- Seals the lid joint of a motor controller's housing on a spraying drone, to IP65.
- Datum: the motor's axis, in the plane of the housing's rim.
- The rim runs from x = -85 to 44 and y = -28 to 28, with 5 mm corners, and is 2.3 mm wide.
- Flat screw bosses join the rim: 12 mm wide at (±22.5, ±22.5), 10 mm wide at (-63, ±22) and (38.5, ±22.5).
- The cover's spigots stand on these bosses, 7.4 mm across on the wide ones and 6 mm on the others. They hold the cover 1.2 mm above the rim.
- The housing gets warm, and is hosed down daily.
- The cover comes off for repairs.
- 4,000 a year.

The spigots fix the gap at 1.2 mm, so tightening the screws can't crush the seal. A 1.5 mm sheet is then squeezed by 0.3 mm, or 20 %, all the way round.

Silicone keeps its spring when warm, and the joint can be opened and closed again. Die cutting from sheet suits a flat ring with an intricate inner edge: one blow cuts the outline, the opening and the eight holes.

The gasket covers the whole rim and the bosses, so it keeps water out of the room both at the rim and round the screws. Its holes are 0.1 mm wider than the spigots, 7.5 and 6.1 mm, and the spigots locate it during assembly. The narrowest strip is 1.75 mm, outside the four larger holes; it needs care in handling.

The part in build123d (millimetres):

```python
"""Pod gasket."""

import functools
import math
from build123d import *

POD_END = 44
MOTOR_SCREWS = [(x, y) for x in (-22.5, 22.5) for y in (22.5, -22.5)]
HOUSING_FROM = -85
HOUSING_HALF = 28
HOUSING_WALL = 2.5
POD_GASKET_T = 1.5
COVER_SCREWS = ((-63, 22), (-63, -22))
LID_SCREWS = ((38.5, 22.5), (38.5, -22.5))
POD_BOSSES = ((MOTOR_SCREWS, 6, 7.4, 4.6), (COVER_SCREWS + LID_SCREWS, 5, 6, 3.8))  # places, half width, and the cover's spigot and hole there


def inset(corners, by):
    """An anticlockwise polygon with every side moved inward."""
    points, moved = [Vector(*c) for c in corners], []
    for before, corner, after in zip(points[-1:] + points, points, points[1:] + points[:1]):
        a, b = (Vector(-side.Y, side.X).normalized() for side in (corner - before, after - corner))
        moved.append(tuple(corner + (a + b) * (by / (1 + a.dot(b))))[:2])
    return moved


def outline(corners, radius=0, plane=Plane.XY):
    with BuildSketch() as sketch:
        Polygon(*corners, align=None)
        if radius:
            fillet(sketch.vertices(), radius)
    return plane * sketch.sketch


def box_corners(x0, x1, y0, y1):
    return [(x0, y0), (x1, y0), (x1, y1), (x0, y1)]


HOUSING_PLAN = box_corners(HOUSING_FROM, POD_END, -HOUSING_HALF, HOUSING_HALF)
ROOM_PLAN = inset(HOUSING_PLAN, HOUSING_WALL - 0.2)


def housing_bosses():
    """Corners and corner radius of each screw boss; they run into the side walls, and the last pair into the end wall too."""
    return [(box_corners(x - r, x + r + (6 if (x, y) in LID_SCREWS else 0), *sorted((y - math.copysign(r, y), math.copysign(HOUSING_HALF + 6, y)))), r - 0.5)
            for places, r, *_ in POD_BOSSES for x, y in places]


@functools.cache
def make_pod_gasket():
    with BuildSketch() as opening:
        add(outline(ROOM_PLAN, 2.5))
        for boss in housing_bosses():
            add(outline(*boss), mode=Mode.SUBTRACT)
    with BuildPart() as gasket:
        with BuildSketch():
            add(outline(HOUSING_PLAN, 5))
            add(opening.sketch, mode=Mode.SUBTRACT)
            for places, _, spigot, _ in POD_BOSSES:
                with Locations(*places):
                    Circle(spigot / 2 + 0.05, mode=Mode.SUBTRACT)
        extrude(amount=POD_GASKET_T)
    return gasket.part


result = make_pod_gasket()
```
